Inner frame for a 4.4 kg benchtop syringe pump, 1,000 a year. In mm: x from the centreline, y back from the pump's face, z up from the bench.

- Drive plate, y 12: screws x -28/32, z 41/195. The drive enters from the front: x -32 to 29 at z 48 to 186, x -27 to 31 above 209, x -22 to 21 elsewhere above 40.
- Cover, inside 129 wide, top z 260: screws y 12, x ±44, z 45/249. Its floor, z 16.4 there, falls 0.5° rearward; foot screws x ±33, y 22/88.
- Rear cover, y 139.5: screws x ±43, z 76.5/200.5.
- Control board, x 46: grounded at y 60/127, z 93.5/183.5.
- Lamp board, y 20: x -41, z 204/223.5. Lamps, 5 across: x -45.5, z 232/240.
- Switch: reaches x -49, z 39 to 63.
- Drips leave at x 2, y 26.
- Cables run down the left side, tied to the frame at y 38, z 100/170.

The brief asks for one frame that places plate, boards and covers. I fold it from a single laser-cut blank of 2 mm galvanised steel, which needs no tooling. The bare zinc grounds the control board.

The front wall is open at the top so the drive can go in. The opening is 64 mm wide from z 47 to 188, and 62 mm at the top for the 58 mm valve drive.

Two wings run back to four tabs for the rear cover. They start at z 68.5, above the switch. They are 127.5 mm deep on a 108 mm wide frame, so the wing bent first would swing into the punch that bends the second. The left wing is therefore a fork with 108 mm between its arms, and the right wing bends along a 100 mm neck.

The base, bent through 89.5° to lie on the sloping floor, has an 8 mm drain hole.

The model, in CadQuery:

```python
"""Chassis."""

from math import cos, radians, sin, tan
import cadquery as cq

CLEAR = {1.6: 1.8, 3: 3.4, 4: 4.5}
FRONT = (0, -1, 0)
BACK = (0, 1, 0)
LEFT = (-1, 0, 0)
MID_Z = 138.5
WALL = 3
DRAFT = 0.5  # of the housing's sides
COVER_H = 250
FLOOR_Z = MID_Z - COVER_H / 2
LAMP_X, LAMP_Z, LAMP_D = -45.5, (240, 232), 5
FEET = [(x, y) for y in (22, 88) for x in (-33, 33)]
COVER_BOSSES = [(x, z) for z in (45, 249) for x in (-44, 44)]
DRIVE_X = 2
PLATE_T = 12
PLATE_SCREWS = [(x, z) for z in (41, 195) for x in (-30, 30)]
SPILL_AT, SPILL_D = (DRIVE_X, 26), 8  # drips leave through the base and the cover's floor
SHEET, BEND_R, CHASSIS_W, CHASSIS_TOP, BASE_W, BASE_Y, BASE_BEND = 2, 2, 108, 255, 84, 98, 90 - DRAFT
WING_Z, TAB_H, TAB_X, TAB_Y = (68.5, 208.5), 16, 36, 139.5
NECK_H, NECK_Y, FORK_Y = 100, 30, 52
LOOM_Y, LOOM_Z, TIE_D = 38, (170, 100), 4
TIE_HOLES = [(LOOM_Y + y, z) for z in LOOM_Z for y in (-6, 6)]
NOTCH_W, NOTCH_Z, NOTCH_TOP_W, NOTCH_STEP_Z = 50, 33.5, 62, 206
WINDOW_X, WINDOW_Z = (-35, 29), (47, 188)
REAR_SCREWS = [(x, z) for z in (WING_Z[0] + TAB_H / 2, WING_Z[1] - TAB_H / 2) for x in (-43, 43)]
STANDOFF_L = 8
BOARD_HOLES = [(u, v) for v in (5, 95) for u in (14, 81)]
BOARD_AT = cq.Plane((CHASSIS_W / 2 - STANDOFF_L, 141, 88.5), xDir=FRONT, normal=LEFT)
LAMP_BOARD_HOLES = [(0, -18), (0, 1.5)]
LAMP_BOARD_AT = cq.Plane((-41, PLATE_T + STANDOFF_L, 222), xDir=LEFT, normal=BACK)


def facing(y):
    """The upright plane at depth y, seen from the front."""
    return cq.Workplane("XZ", origin=(0, y, 0))


def panel(xs, ys, r):
    """A rectangle between two x and two y, with corners of radius r."""
    return (
        cq.Sketch()
        .push([(sum(xs) / 2, sum(ys) / 2)])
        .rect(xs[1] - xs[0], ys[1] - ys[0])
        .reset()
        .vertices()
        .fillet(r)
    )


def slope(length):
    return length * tan(radians(DRAFT))


def floor_z(y):
    """The height of the cover's drafted floor, on which the chassis lies."""
    return FLOOR_Z + WALL - slope(y)


WALL_Z = floor_z(PLATE_T) + (BEND_R + SHEET) * tan(radians(BASE_BEND / 2))

outer = BEND_R + SHEET
wing_h = WING_Z[1] - WING_Z[0]
fork_h = wing_h - 2 * TAB_H
base_up = (0, sin(radians(DRAFT)), cos(radians(DRAFT)))  # normal of the base

# wings with their rear tabs
wing_plane = cq.Workplane("XY", origin=(0, 0, WING_Z[0]))
half_w = CHASSIS_W / 2
chassis = wing_plane.placeSketch(panel((-half_w, half_w), (PLATE_T, TAB_Y), outer)).extrude(wing_h)
chassis = chassis.cut(
    wing_plane.placeSketch(
        panel((SHEET - half_w, half_w - SHEET), (PLATE_T + SHEET, TAB_Y - SHEET), BEND_R)
    ).extrude(wing_h)
)
rear = cq.Workplane("XY", origin=(0, TAB_Y, MID_Z))
chassis = chassis.cut(rear.box(2 * TAB_X, 2 * outer, wing_h))
chassis = chassis.cut(rear.box(CHASSIS_W, 2 * outer, fork_h))

# the left wing's fork clears the punch that bends the right wing's neck
chassis = chassis.cut(
    cq.Workplane("XY", origin=(-CHASSIS_W, FORK_Y, MID_Z))
    .box(CHASSIS_W, TAB_Y, fork_h, centered=(False, False, True))
)
for z in WING_Z:
    chassis = chassis.cut(
        cq.Workplane("XY", origin=(0, 0, z))
        .box(CHASSIS_W, NECK_Y, wing_h - NECK_H, centered=(False, False, True))
    )

# front wall
chassis = chassis.union(
    facing(PLATE_T)
    .center(0, (WALL_Z + CHASSIS_TOP) / 2)
    .rect(CHASSIS_W - 2 * outer, CHASSIS_TOP - WALL_Z)
    .extrude(-SHEET)
)

# base
bend_y = PLATE_T + outer
chassis = chassis.union(
    cq.Workplane("YZ")
    .moveTo(PLATE_T, WALL_Z + outer)
    .lineTo(PLATE_T, WALL_Z)
    .tangentArcPoint((bend_y - outer * base_up[1], WALL_Z - outer * base_up[2]), relative=False)
    .lineTo(BASE_Y, floor_z(BASE_Y))
    .lineTo(BASE_Y + SHEET * base_up[1], floor_z(BASE_Y) + SHEET * base_up[2])
    .lineTo(bend_y - BEND_R * base_up[1], WALL_Z - BEND_R * base_up[2])
    .tangentArcPoint((PLATE_T + SHEET, WALL_Z), relative=False)
    .lineTo(PLATE_T + SHEET, WALL_Z + outer)
    .close()
    .extrude(BASE_W / 2, both=True)
)

# the notch for the drive and the holes in the chassis's front wall
for xs, zs in (
    ((-NOTCH_W / 2, NOTCH_W / 2), (NOTCH_Z, NOTCH_Z + CHASSIS_TOP)),
    ((-NOTCH_TOP_W / 2, NOTCH_TOP_W / 2), (NOTCH_STEP_Z, NOTCH_STEP_Z + CHASSIS_TOP)),
    (WINDOW_X, WINDOW_Z),
):
    opening = panel([DRIVE_X + x for x in xs], zs, 1.5)
    chassis = chassis.cut(facing(PLATE_T).placeSketch(opening).extrude(-SHEET))
chassis = chassis.cut(
    facing(PLATE_T)
    .pushPoints([(DRIVE_X + x, z) for x, z in PLATE_SCREWS] + COVER_BOSSES)
    .circle(CLEAR[4] / 2)
    .extrude(-SHEET)
)
chassis = chassis.cut(
    facing(PLATE_T).pushPoints([(LAMP_X, z) for z in LAMP_Z]).circle(LAMP_D / 2 + 0.5).extrude(-SHEET)
)
chassis = chassis.cut(
    cq.Workplane(LAMP_BOARD_AT).pushPoints(LAMP_BOARD_HOLES).circle(2.1).extrude(-STANDOFF_L)
)

# holes in the base, the tabs and the wings
for x, y in FEET:
    nut_at = cq.Plane((x, y, floor_z(y) + SHEET), xDir=(1, 0, 0), normal=base_up)
    chassis = chassis.cut(cq.Workplane(nut_at).circle(5.4 / 2).extrude(-(SHEET + 0.1)))
chassis = chassis.cut(facing(TAB_Y).pushPoints(REAR_SCREWS).circle(5.4 / 2).extrude(SHEET + 0.1))
chassis = chassis.cut(
    cq.Workplane("XY", origin=(*SPILL_AT, floor_z(0) + SHEET)).circle(SPILL_D / 2).extrude(-2 * SHEET)
)
chassis = chassis.cut(
    cq.Workplane("YZ", origin=(-CHASSIS_W / 2, 0, 0)).pushPoints(TIE_HOLES).circle(TIE_D / 2).extrude(SHEET)
)
chassis = chassis.cut(cq.Workplane(BOARD_AT).pushPoints(BOARD_HOLES).circle(4.2 / 2).extrude(-STANDOFF_L))

result = chassis
```
